Under the front panel of a pool cleaner the nose is still open; this piece closes it, lets water in and out, and supports the panel's foot. The datum is the point midway between the ends of two body posts: x forward, y sideways, z up. The posts stand at y = ±54 mm and take 4 mm screws from the front. The panel's foot is at z = 16 mm, with its face at x = 20 mm in the middle. A roller hood below reaches x = 14 mm, with its top at z = −14 mm, and brush tips sweep a radius of 46 mm about x = 1, z = −66 mm. Tracks run outside y = ±163 mm and reach x = 44 mm, so walls meet them first. It sees sun, chlorine and knocks in handling. Make 40,000 a year.

A single ASA moulding, drawn forward, makes both the cross bar and the grille; ASA keeps its colour in the sun.

The bar is a shell with 2.5 mm walls, 316 mm wide, which stays clear of the tracks. It fills the height between the hood and the panel's foot. In the middle a grille stands forward to x = 28 mm, behind the front of the tracks, and hangs in front of the hood's edge, above the brush tips.

The grille has seven openings, 9 mm wide and 18 mm apart. Five go through and let the nose flood and drain. The outer two lie at the posts and are blind pockets: the screws sit at their foot, about 25 mm deep, on a 2.5 mm floor.

Behind the grille, one notch clears the hood and one takes the panel's foot, which stands on two small pads at y = ±68 mm. The notches' sides widen to the rear by 5 degrees, so that the mould's halves shut on leaning faces and don't scrape.

The model, in CadQuery:

```python
"""Bumper. x runs forward, y across, z up; the brief's datum, midway between the posts' ends, lies here at (384, 0, 108)."""

import math
import cadquery as cq


def tan(degrees):
    return math.tan(math.radians(degrees))


WALL, DRAFT, RIB_DRAFT = 2.5, 1, 0.6
COVE = WALL / 2
CLEAR = 4.5
HOOD_END = 398
WING_FOOT = 124
PANEL_Y = 127
NOSE_FOOT = [(405, 0, 500), (399, 100, 40), (387, PANEL_Y, 6)]
BUMPER = [(408, 0, 500), (403, 100, 60), (393, 158, 8)]
BUMPER_REAR, BUMPER_LOW, GRILLE_FRONT, GRILLE = 369, 96, 412, [(82, 88, 4), (67, 130, 5)]
GRILLE_SLOTS, GRILLE_PITCH, GRILLE_SLOT, BUMPER_SCREW_Z, BUMPER_SEAT = 7, 18, 9, 108, 384
PANEL_SEAT_Y = 68  # the front panel stands on two pads of the bumper


def box(x0, x1, y0, y1, r=0):
    """The corners of a rectangle, rounded by r."""
    return [(x0, y0, r), (x1, y0, r), (x1, y1, r), (x0, y1, r)]


def centred(x, y, length, width, r=0):
    return box(x - length / 2, x + length / 2, y - width / 2, y + width / 2, r)


def twin(half):
    """An outline from its half at positive second coordinates; corners on the middle line stand once."""
    return [*half, *((x, -y, *r) for x, y, *r in reversed(half) if y)]


def across(half):
    """An outline from its half at positive first coordinates."""
    return [*half, *((-x, y, *r) for x, y, *r in reversed(half) if x)]


def outline(workplane, corners, grow=0):
    """A convex, counterclockwise outline of corners (x, y[, radius]), moved outward by grow."""
    points = [cq.Vector(c[0], c[1], 0) for c in corners]
    for k, (p, corner) in enumerate(zip(points, corners)):
        u = (p - points[k - 1]).normalized()
        v = (points[(k + 1) % len(points)] - p).normalized()
        m, n = cq.Vector(u.y, -u.x, 0), cq.Vector(v.y, -v.x, 0)
        mitre = (m + n) * (1 / (1 + m.dot(n)))
        p = p + mitre * grow
        marks = [p]
        if len(corner) > 2 and corner[2]:
            r = corner[2] + grow
            centre = p - mitre * r
            marks = [centre + m * r, centre + mitre.normalized() * r, centre + n * r]
        marks = [(mark.x, mark.y) for mark in marks]
        workplane = workplane.lineTo(*marks[0]) if k else workplane.moveTo(*marks[0])
        if len(marks) > 1:
            workplane = workplane.threePointArc(marks[1], marks[2])
    return workplane.close()


def along_x(corners, x0, x1, draft=DRAFT, grow=0):
    """An outline of (y, z) raised from x0 to x1; it shrinks on the way by its draft."""
    return outline(cq.Workplane("YZ", origin=(x0, 0, 0)), corners, grow).extrude(x1 - x0, taper=draft)


BUMPER_TOP = WING_FOOT - 0.2


def bumper_bar(inset):
    """The bar between its leaning top and the upright, curved front."""
    rear, front, top = BUMPER_REAR - 2 * inset, 420, BUMPER_TOP - inset
    bar = along_x(across([(BUMPER[2][1], BUMPER_LOW, 25), (BUMPER[2][1], 140)]), rear, front, RIB_DRAFT, -inset)
    below_top = (
        cq.Workplane("XZ")
        .polyline([(rear - 1, 60), (front + 1, 60),
                   (front + 1, top - (front + 1 - rear) * tan(RIB_DRAFT)), (rear - 1, top + tan(RIB_DRAFT))])
        .close()
        .extrude(200, both=True)
    )
    side = BUMPER[2][1] + 12
    plan = twin([*BUMPER[:2], (BUMPER[2][0] - 2, side), (250, side)])
    face = outline(cq.Workplane("XY", origin=(0, 0, 60)), plan, -inset).extrude(80)
    return bar.intersect(below_top).intersect(face)


def bumper_grille(inset):
    return along_x(across(GRILLE), BUMPER_REAR - 2 * inset, GRILLE_FRONT - inset, DRAFT, 0.7 - inset)


def bar_corner(edge):
    """The bar's edges round its front, and the two between its top and its ends."""
    bounds, centre = edge.BoundingBox(), edge.Center()
    if bounds.xmin > BUMPER_SEAT:
        return not (edge.geomType() == "LINE" and bounds.zlen > 1)
    return centre.x > BUMPER_REAR and centre.z > BUMPER_LOW + 25 + 0.1


def bumper_notches():
    """Room for the roller's hood, and for the front panel's foot. They widen to the rear, so that the mould shuts on leaning faces."""
    rear, rooms = BUMPER_REAR - 1, [(60, BUMPER_LOW + 0.8, HOOD_END + 2), (BUMPER_TOP - 0.8, 150, NOSE_FOOT[0][0] + 0.3)]
    return [
        along_x(box(-100, 100, low, high), rear, end, RIB_DRAFT)
        .intersect(along_x(across(GRILLE), rear, end, 5, 0.4 + (end - rear) * tan(5)))
        for low, high, end in rooms
    ]


def grille_slot(k, front, back, grow=0):
    return along_x(centred(k * GRILLE_PITCH, (GRILLE[0][1] + GRILLE[1][1]) / 2 - 1, GRILLE_SLOT, 30, 3), front, back, RIB_DRAFT, grow)


def make_bumper():
    """The grille's two outer slots are pockets, with the long screws at their foot."""
    last = GRILLE_SLOTS // 2
    screws = [-last * GRILLE_PITCH, last * GRILLE_PITCH]

    hollow = (
        bumper_bar(WALL).edges().filter(bar_corner).fillet(COVE)
        .union(bumper_grille(WALL).faces(">X").edges().fillet(COVE))
    )
    bumper = bumper_bar(0).union(bumper_grille(0)).cut(hollow)
    for notch in bumper_notches():
        bumper = bumper.cut(notch)

    for y in (-PANEL_SEAT_Y, PANEL_SEAT_Y):
        bumper = bumper.union(along_x(centred(y, WING_FOOT - 1, 2, 2.1), NOSE_FOOT[0][0] + 1, NOSE_FOOT[0][0] - 9, RIB_DRAFT))
    for y in screws:
        bumper = bumper.union(along_x(centred(y, BUMPER_SCREW_Z, GRILLE_SLOT + 4, 22, 5), GRILLE_FRONT - 1, BUMPER_SEAT, RIB_DRAFT))
    for y in screws:
        bumper = bumper.cut(along_x(centred(y, BUMPER_SCREW_Z, GRILLE_SLOT, 18, 3), GRILLE_FRONT, BUMPER_SEAT + WALL, RIB_DRAFT))
    for k in range(1 - last, last):
        bumper = bumper.cut(grille_slot(k, GRILLE_FRONT + 1, GRILLE_FRONT - WALL - 1))

    holes = (
        cq.Workplane("YZ", origin=(BUMPER_SEAT - 1, 0, BUMPER_SCREW_Z))
        .pushPoints([(y, 0) for y in screws])
        .circle(CLEAR / 2)
        .extrude(5)
    )
    field = along_x(across(GRILLE), GRILLE_FRONT + 1, GRILLE_FRONT - 0.7, 20, -3)  # the slots lie in a sunk field
    return bumper.cut(holes).cut(field)


result = make_bumper()
```
